Water must not reach the toothed contacts of an outdoor wire clamp, and fingers must not touch them. Design the cover for one jaw's contacts; the same piece has to fit both jaws, so 400,000 a year.

From the bolt axis on the seal's back plane, with x along the wires:
- Two blades, 2 mm thick and 34 long across the wires, at x ±10. Teeth stand up to 5.4 high at y ±13; the belly between them is 4.4 high.
- Each blade's slot in the jaw has a mouth 1.2 mm wide all round and 2.8 deep.
- A sleeve of 11.8 diameter stands round the bolt.
- Guide forks, 11.6 wide, begin at x ±12.6.
- A lug 14.6 wide begins at y −15.5 in one jaw.
- The bed is 29.0 long in x at its floor.

Jackets of 4 to 13.5 mm must find the teeth, which then go through the cover. Silicone grease is to be stored at the teeth. Service is at 90 °C, in sun and rain.

EPDM stands sun, rain and 90 °C, and stretches over the blades. The seal is pressed in a shut mould parted at its flat back.

A closed cushion 7.6 mm wide covers each blade. Its pocket follows the teeth's envelope, so the gullets hold grease, and the skin over the tips is only about 0.5 mm thick at its thinnest. A wire pushes the teeth through there and pumps grease to the puncture. V troughs 10 mm wide and about 1.2 mm deep steer the wires onto the teeth.

On the back, a rim 1.9 mm high surrounds each blade. It is 1.5 mm thick in a 1.2 mm gap, a squeeze of 20% that does not depend on the wire's size.

A 1.5 mm web joins the cushions. Its hole and fork notches clear their neighbours by 0.1 mm or more. The lug's notch is cut at both ends, so the seal fits either way round.

The model, in FreeCAD:

```python
"""Seal. The origin is on the bolt's axis in the back plane; the teeth point to -z, and the rims stand up to +z."""

import FreeCAD as App
import Part
from FreeCAD import Vector

CHANNEL_Y = 13.0
BLADE_X, BLADE_T, BLADE_L = 10.0, 2.0, 34.0
BELLY_H, BELLY_L, HEEL_H = 4.4, 12.0, 1.5  # the blade's belly, and the heel at each of its ends
MAIN = (CHANNEL_Y, 2.0, 1.7, 2.5, (5.1, 4.9, 4.9, 4.9))  # 8 to 1/0 AWG
TAP = (-CHANNEL_Y, 1.6, 2.4, 3.8, (5.4, 5.4, 5.4, 5.2))  # 10 to 2 AWG
TIP_H = max(TAP[4])
SEAL_L = 28.8
SEAL_W, SEAL_WEB, SEAL_HOLE = 40.0, 1.5, (12.2, 16.0)
CUSHION_L, CREST_L, CREST_H, SKIN, BELLY_COVER = 7.6, 4.4, 1.5, 0.4, 1.0
TROUGH_W, TROUGH_DEPTH, TROUGH_R = 10.0, 1.3, 4.0
MOUTH_GAP = 1.2
RIM_H, SEAL_GRIP = 1.9, 0.15  # the rim in it is squeezed so much from each side
BED_PLAY = 0.2
LUG_L = 14.6
LUG_Y = 15.5
FORK_BACK = 12.6
FORK_W = 11.6


def mirrored(half):
    """A whole outline from its right half."""
    return half + [(-u, v) for u, v in reversed(half) if u]


def blade_prism(outline, thickness):
    """A (y, z) outline made solid, centred on the blade at +x."""
    points = [Vector(BLADE_X - thickness / 2, y, z) for y, z in outline]
    return Part.Face(Part.makePolygon(points + points[:1])).extrude(Vector(thickness, 0, 0))


def both_sides(shape):
    """The shape and its mirror image across the YZ plane."""
    return [shape, shape.mirror(Vector(0, 0, 0), Vector(1, 0, 0))]


def blade_pockets():
    """In a seal's back, closed by a skin. Grease fills the gullets, and the wire pumps it out where the teeth come through."""
    end, reach = BLADE_L / 2 - SEAL_GRIP, 1.5 * MAIN[1] + SEAL_GRIP
    outline = mirrored([(end, RIM_H), (end, -HEEL_H), (CHANNEL_Y + reach, -TIP_H), (CHANNEL_Y - reach, -TIP_H),
                        (BELLY_L / 2, -BELLY_H)])
    return both_sides(blade_prism(outline, BLADE_T - 2 * SEAL_GRIP))


floor, edge = TIP_H + SKIN, CHANNEL_Y + TROUGH_W / 2
peak = floor + TROUGH_DEPTH
crest = [(SEAL_W / 2, peak - SEAL_W / 2 + edge), (edge, peak), (CHANNEL_Y, floor), (edge - TROUGH_W, peak),
         (BELLY_L / 2 - BELLY_COVER / 2, BELLY_H + BELLY_COVER)]

# A cushion over each blade, and on it a narrow crest; their V troughs steer the wires onto the teeth
layers = []
for length, drop in ((CUSHION_L, CREST_H), (CREST_L, 0)):
    layer = blade_prism(mirrored([(SEAL_W / 2, 0)] + [(y, drop - height) for y, height in crest]), length)
    troughs = [e for e in layer.Edges if abs(abs(e.CenterOfMass.y) - CHANNEL_Y) < 1e-4]
    layers.append(layer.makeFillet(TROUGH_R, troughs))
cushion = layers[0].fuse(layers[1]).removeSplitter()

# The rim seals the blade in its slot
rim = MOUTH_GAP + SEAL_GRIP
rim_w, rim_l = BLADE_T + 2 * rim, BLADE_L + 2 * rim
lip = Part.makeBox(rim_w, rim_l, RIM_H, Vector(BLADE_X - rim_w / 2, -rim_l / 2, 0))
lip = lip.makeFillet(rim, [e for e in lip.Edges if e.BoundBox.ZLength > RIM_H / 2])
lip = lip.makeChamfer(2 * SEAL_GRIP, [e for e in lip.Edges if abs(e.CenterOfMass.z - RIM_H) < 1e-4])

web = Part.makeBox(SEAL_L, SEAL_W, SEAL_WEB, Vector(-SEAL_L / 2, -SEAL_W / 2, -SEAL_WEB))
seal = web.multiFuse(both_sides(cushion) + both_sides(lip)).removeSplitter()

r, y = SEAL_HOLE[0] / 2, (SEAL_HOLE[1] - SEAL_HOLE[0]) / 2
slot = Part.Wire([
    Part.LineSegment(Vector(r, -y, 0), Vector(r, y, 0)).toShape(),
    Part.Arc(Vector(r, y, 0), Vector(0, y + r, 0), Vector(-r, y, 0)).toShape(),
    Part.LineSegment(Vector(-r, y, 0), Vector(-r, -y, 0)).toShape(),
    Part.Arc(Vector(-r, -y, 0), Vector(0, -y - r, 0), Vector(r, -y, 0)).toShape(),
])
openings = [Part.Face(slot).extrude(Vector(0, 0, -peak))]
fork_l, fork_w = SEAL_L - 2 * FORK_BACK + 0.4, FORK_W + 1
for x in (-SEAL_L / 2, SEAL_L / 2):
    openings.append(Part.makeBox(fork_l, fork_w, peak, Vector(x - fork_l / 2, -fork_w / 2, -peak)))
lug_l, lug_w = LUG_L + 2 * BED_PLAY, SEAL_W - 2 * (LUG_Y - BED_PLAY)
for y in (-SEAL_W / 2, SEAL_W / 2):  # clears the lug either way round
    openings.append(Part.makeBox(lug_l, lug_w, peak, Vector(-lug_l / 2, y - lug_w / 2, -peak)))

for tool in openings + blade_pockets():
    seal = seal.cut(tool)

result = seal.removeSplitter()
Part.show(result)
```
